This is the chest shell of a robot figure. It hides a steel spine and carries a box with a touch screen, under 1 kg. Heights are from the floor, distances from the upright axis.
- Back shell: meets this one at the sides.
- Skirt: ends at 1,000 mm, 113 mm half width and 117 mm ahead.
- Arms: start at flat planes 114 mm to each side.
- Two posts on the centre line, at 1,085 and 1,200 mm, end 103.3 mm ahead. Each has a 2.5 mm rubber pad, and an 8 mm sleeve that reaches 109.3 mm, where an M6 screw holds an 18 mm washer against it.
- Screen box: four M4 screws, square to the chest's surface, 48 mm each side, at 1,196 and 1,240 mm; its leads pass at 1,234 mm through 18 mm.
- Collar at 1,360 mm, with an open vee neckline about 30 mm deep.
- Removed for service; wiped daily. 50 a year.

Fifty chests a year justify a forming tool but not a mould, so the shell is vacuum-formed ABS, 4 mm thick, then drilled, routed and painted.

The posts decide the chest's shape. From 1,070 to 1,212 mm the centre line stays upright at 109.3 mm ahead, so the shell meets both posts square. Its inside is then 2 mm from the post ends, and each 2.5 mm pad is squeezed by 0.5 mm. The sleeves pass through 8.5 mm holes and take the clamping force. The shell is held without rattle, and the screws cannot crack it.

This needs more than 3.5 mm of wall at the posts, for washer and post end are 6 mm apart and the pad fills 2.5 mm. Forming stretches the sheet from 212 mm to about 340 mm round the chest, which would leave some 2.5 mm of a 4 mm sheet on average. So the sheet starts thicker, the wall is measured at both post holes of the first shell, and the pads are made 6.5 mm less that wall.

At the sides the oval is cut 6° before its widest point, which leaves draft for the tool. The shell ends 0.2 mm short of the middle plane between the halves, of the 1,000 mm height and of each arm's plane.

The screen box gets four 4.5 mm holes and one of 18 mm for its leads. The vee at the collar is routed, with a 12 mm radius at the bottom so that no crack starts there.

The part in CadQuery (millimetres):

```python
"""Torso front."""

import math
from itertools import accumulate
import cadquery as cq

CLEAR = {3: 3.4, 4: 4.5, 5: 5.5, 6: 6.6, 8: 9}  # ISO 273 medium
WAIST_Z = 1000
COLLAR_Z = 1360
SHELL_WALL = 4
SEAM = 0.2
SIDE_DRAFT = 6  # degrees of each half oval that lie past the side seam
MIDRIFF = (109.3, 88.6)  # flat at both crowns, where the shells bear on their posts
TORSO = [(980, 115, 120, 100, 0.03), (1000, 113, 117, 97, 0.03), (1070, 106, *MIDRIFF, 0.04), (1120, 106, *MIDRIFF, 0.04), (1170, 110, *MIDRIFF, 0.04), (1212, 116, *MIDRIFF, 0.04),
         (1245, 131, 107, 88, 0.03), (1277, 144, 95, 83, 0.02), (1306, 141, 75, 73, 0), (1333, 114, 59, 60, 0), (1348, 81, 54, 55, 0), (1360, 57, 52, 53, 0), (1374, 52, 51, 52, 0)]
NECKLINE_W, NECKLINE_Z, NECKLINE_R = 37, 1326, 12
SHOULDER_X = 114
BOX_Y = -152
BOX_SCREWS, BOX_LEAD_Z, BOX_LEAD_D = [(x, z) for z in (1196, 1240) for x in (-48, 48)], 1234, 18
SLEEVE_HOLE = 8.5
POST_Z = (1085, 1200)


def fair(rows, count):
    """Rows at even steps, on curves that pass through the given ones and never overshoot them."""
    steps = [max(abs(v - u) for u, v in zip(a, b)) for a, b in zip(rows, rows[1:])]
    rates = [[(v - u) / h for u, v in zip(a, b)] for a, b, h in zip(rows, rows[1:], steps)]
    slopes = [rates[0], *([2 * p * q / (p + q) if p * q > 0 else 0 for p, q in zip(a, b)] for a, b in zip(rates, rates[1:])), rates[-1]]
    starts, out = [0, *accumulate(steps)], []
    for s in (i * starts[-1] / (count - 1) for i in range(count)):
        k = max(j for j in range(len(steps)) if starts[j] <= s + 1e-9)
        t, h = (s - starts[k]) / steps[k], steps[k]
        out.append([(1 + 2 * t) * (1 - t) ** 2 * a + t * (1 - t) ** 2 * h * p + t * t * (3 - 2 * t) * b + t * t * (t - 1) * h * q
                    for a, b, p, q in zip(rows[k], rows[k + 1], slopes[k], slopes[k + 1])])
    return out


def centre(ring):
    return sum(ring, cq.Vector()) * (1 / len(ring))


def arch(row, count=19):
    """The front half of a row, run on past the side seam so that it has draft there."""
    z, half, front, _, full = row
    past = math.radians(SIDE_DRAFT)
    swell = lambda t: 1 + full * math.sin(2 * t) ** 2
    sunk = math.sin(past) * swell(past)
    a, b = half / math.cos(past) / swell(past), front / (1 - sunk)
    return [cq.Vector(a * math.cos(t) * swell(t), -b * (math.sin(t) * swell(t) - sunk), z) for t in (math.pi * k / (count - 1) for k in range(count))]


def grown(rings, by):
    """The rings moved along the surface's normal (outward if by is positive); the two end rings stay flat."""
    out, count, last = [], len(rings[0]), len(rings) - 1
    for i, ring in enumerate(rings):
        middle, normals = centre(ring), []
        for k in range(count):
            along = ring[min(k + 1, count - 1)] - ring[max(k - 1, 0)]
            normals.append(along.cross(rings[min(i + 1, last)][k] - rings[max(i - 1, 0)][k]).normalized())
        if i == 0:
            outward = math.copysign(1, sum(n.dot(p - middle) for n, p in zip(normals, ring)))
        moved = [p + n * (outward * by) for p, n in zip(ring, normals)]
        if i in (0, last):
            axis, middle = (ring[0] - middle).cross(ring[count // 4] - middle).normalized(), centre(moved)
            moved = [p - axis * (p - middle).dot(axis) for p in moved]
        out.append(moved)
    return out


def lofted(rings):
    """A smooth solid through rings of points; open rings are shut by a straight line."""
    return cq.Solid.makeLoft([
        cq.Wire.assembleEdges([cq.Edge.makeSpline(ring, parameters=list(range(len(ring)))), cq.Edge.makeLine(ring[-1], ring[0])])
        for ring in rings
    ])


def torso_body(inset=0.0):
    return lofted(grown([arch(row) for row in fair(TORSO, 36)], -inset))


torso = torso_body()
torso_skin = max(torso.Faces(), key=lambda face: face.Area())


def on_torso(z, x=0):
    """The plane that touches the body where a ray meets it; its x lies level and its z points out."""
    y = BOX_Y
    for _ in range(20):  # each step is the clear distance to the skin, so it closes in from the front
        y += cq.Vertex.makeVertex(x, y, z).distance(torso_skin)
    point = cq.Vector(x, y, z)
    normal = torso_skin.normalAt(point)
    return cq.Plane(origin=point, xDir=cq.Vector(0, 0, 1).cross(normal), normal=normal)


def torso_front_holes():
    return [*((on_torso(z), SLEEVE_HOLE) for z in POST_Z), *((on_torso(z, x), CLEAR[4]) for x, z in BOX_SCREWS), (on_torso(BOX_LEAD_Z), BOX_LEAD_D)]


def torso_half():
    slab = cq.Workplane("XY", origin=(SEAM - SHOULDER_X, -999, WAIST_Z + SEAM)).box(
        2 * (SHOULDER_X - SEAM), 999 - SEAM, COLLAR_Z - WAIST_Z - SEAM, centered=False)
    return cq.Workplane(obj=torso).intersect(slab).cut(cq.Workplane(obj=torso_body(SHELL_WALL)))


def neckline():
    """A vee with a round bottom, run on past the collar."""
    top, bottom = COLLAR_Z + 12, NECKLINE_Z - NECKLINE_R / 2
    return (
        cq.Sketch()
        .polygon([(-NECKLINE_W, top), (0, bottom), (NECKLINE_W, top), (-NECKLINE_W, top)])
        .vertices("<Y")
        .fillet(NECKLINE_R)
        .reset()
    )


shell = torso_half().cut(cq.Workplane("XZ").placeSketch(neckline()).extrude(-BOX_Y))
for place, d in torso_front_holes():
    shell = shell.cut(cq.Workplane(place).cylinder(24, d / 2))

result = shell
```
